A lead screw that raises a small robot's body is driven from below by a gear on its lower end; 30 of these gears are needed a year. The screw's journal is 5 mm across with a flat at 4.5 mm, and ends 21 mm below the shoulder. A ball bearing 5 mm wide fills the first 5 mm under that shoulder, and the gear must also hold the bearing's inner ring (8.5 mm across its face) up against it. The driving gear is steel, with 40 teeth of module 1 at 20 degrees and a face 6 mm wide that starts level with the journal's end. Its axis is 30 mm away. The screw turns at up to 900 rpm in both directions and takes 71 N mm at most, in a greased, dry, indoor drive.

Thirty millimetres between axes and 40 teeth on the driver leave 20 teeth for this gear, so the screw turns twice as fast as the motor. The tooth force is only 71 / 10 = 7 N, so strength doesn't choose the material. I take brass: it turns and hobs easily, doesn't rust, and runs well against steel.

From the journal's end upward come 6 mm of teeth, a hub 14 mm across and 6 mm long, and a nose 8 mm across and 4 mm long. Together they fill the 16 mm under the bearing. The nose is smaller than the inner ring's 8.5 mm face, so it never rubs on the shield.

An M3 set screw in the hub bears on the journal's flat. The hub's wall is 4.5 mm, enough for a 4 mm screw to sit inside it. The bore is reamed first and the teeth are hobbed on it, so they run true to the journal.

CAD program (CadQuery, mm):

```python
"""Screw gear."""

import math
import cadquery as cq

FOOT_H = 5
PLATE_T = 3
BASE_Z = FOOT_H + PLATE_T
MODULE, PRESSURE_ANGLE, BACKLASH, GEAR_W = 1, 20, 0.1, 6
SCREW_TEETH = 20
LEAD_D = 8
JOURNAL_D = 5
DRIVE_STANDOFF = 20
DRIVE_Z = BASE_Z + DRIVE_STANDOFF
DRIVE_TOP = DRIVE_Z + PLATE_T
LIFT_GEAR_Z = BASE_Z + 3
SCREW_HUB_D = 14
LIFT_HUB_L = 6
SET_Z = GEAR_W + LIFT_HUB_L / 2
LEAD_BEARING = (JOURNAL_D, 16, 5, 18, 1)  # F625: bore, outside, width, flange and its thickness
LEAD_FROM = DRIVE_TOP + LEAD_BEARING[4]
BREAK = 0.3


def gear_outline(count):
    """Involute teeth, one of them on +x."""
    angle, pitch = math.radians(PRESSURE_ANGLE), MODULE * count / 2
    base, root, tip = pitch * math.cos(angle), pitch - 1.25 * MODULE, pitch + MODULE
    foot = max(base, pitch - 0.9 * MODULE)

    def flank(r, tooth, side, more=0.0):
        roll = math.acos(min(base / r, 1))
        half = (math.pi * MODULE / 2 - BACKLASH) / (2 * pitch) + math.tan(angle) - angle - math.tan(roll) + roll + more / r
        turn = 2 * math.pi * tooth / count + side * half
        return r * math.cos(turn), r * math.sin(turn)

    flare = 0.2 * MODULE  # the hob's corner leaves a fillet at the root
    wheel = cq.Workplane("XY").moveTo(*flank(root, 0, -1, flare))
    for k in range(count):
        middle = 2 * math.pi * k / count
        wheel = (
            wheel.lineTo(*flank(foot, k, -1))
            .threePointArc(flank(pitch, k, -1), flank(tip, k, -1))
            .threePointArc((tip * math.cos(middle), tip * math.sin(middle)), flank(tip, k, 1))
            .threePointArc(flank(pitch, k, 1), flank(foot, k, 1))
            .lineTo(*flank(root, k, 1, flare))
        )
        if k < count - 1:
            wheel = wheel.lineTo(*flank(root, k + 1, -1, flare))
    return wheel.close()


SCREW_NOSE = LEAD_FROM - LEAD_BEARING[2] - LIFT_GEAR_Z - GEAR_W - LIFT_HUB_L
count = SCREW_TEETH
bore = JOURNAL_D
hub = SCREW_HUB_D
nose = SCREW_NOSE

gear = (
    gear_outline(count)
    .extrude(GEAR_W)
    .faces(">Z")
    .workplane(origin=(0, 0, GEAR_W))
    .circle(hub / 2)
    .extrude(LIFT_HUB_L)
    # it holds the bearing's inner ring against the screw's shoulder
    .faces(">Z")
    .workplane(origin=(0, 0, GEAR_W + LIFT_HUB_L))
    .circle(LEAD_D / 2)
    .extrude(nose)
    .faces(">Z")
    .workplane(origin=(0, 0, GEAR_W + LIFT_HUB_L + nose))
    .hole(bore)
    .faces(">Z")
    .edges()
    .chamfer(BREAK)
)

# M3 set screw on the shaft's flat
set_screw = cq.Workplane("YZ", origin=(0, 0, SET_Z)).circle(3 / 2).extrude(hub)

result = gear.cut(set_screw)
```
